The floor of a live-catch rat trap carries a wire tunnel and a rat of up to 500 g. Taking the rear end of the tunnel as zero, the tunnel's wire feet stand on the floor from 0 to 254 mm, and reach 58.7 mm to each side of the centreline. Bought staples hold them down: their legs enter the floor by 12.9 mm, 56.8 mm from the centreline, and the outermost legs are at -1 and 255 mm. At the front, the door's fittings reach 266 mm; at the rear, the lip of the end wall reaches -9.5 mm, and the ears near the wall's top reach -11.7 mm. The whole trap may be 320 mm long and 140 mm wide and weigh 650 g, of which the rest takes about 275 g. It stands on damp floors under cover, and 50,000 are needed a year.

Staples need something to grip, and the floor has about 375 g to spend. Planed pine does both: at 282 x 122 x 16 mm it weighs about 275 g. Sheet steel would give the staples no hold.

The 16 mm thickness leaves 3 mm of wood under the staple points, so none comes through. The 122 mm width puts the staple legs 4 mm in from each long edge and keeps the wire ends 2 mm inside it. Lengthwise, the board runs from 10 mm behind the tunnel to 18 mm in front of it. That covers the rear lip, shields the door's fittings by 6 mm, and keeps the end staples at least 8 mm from the end grain, where pine splits most easily. The end wall's ears overhang the board by 1.7 mm, which makes the trap 284 mm long, well within the 320 mm allowed.

The grain runs lengthwise, so the board is simply cross-cut from planed stock. It has no holes, grooves or other machining.

CAD program (FreeCAD, mm):

```python
"""Base. x = 0 is the board's rear end, 10 mm behind the rear end of the tunnel; z = 0 is its underside."""

import FreeCAD as App
import Part
from FreeCAD import Vector

BASE_L, BASE_W, BASE_T = 282, 122, 16

result = Part.makeBox(BASE_L, BASE_W, BASE_T, Vector(0, -BASE_W / 2, 0))
Part.show(result)
```
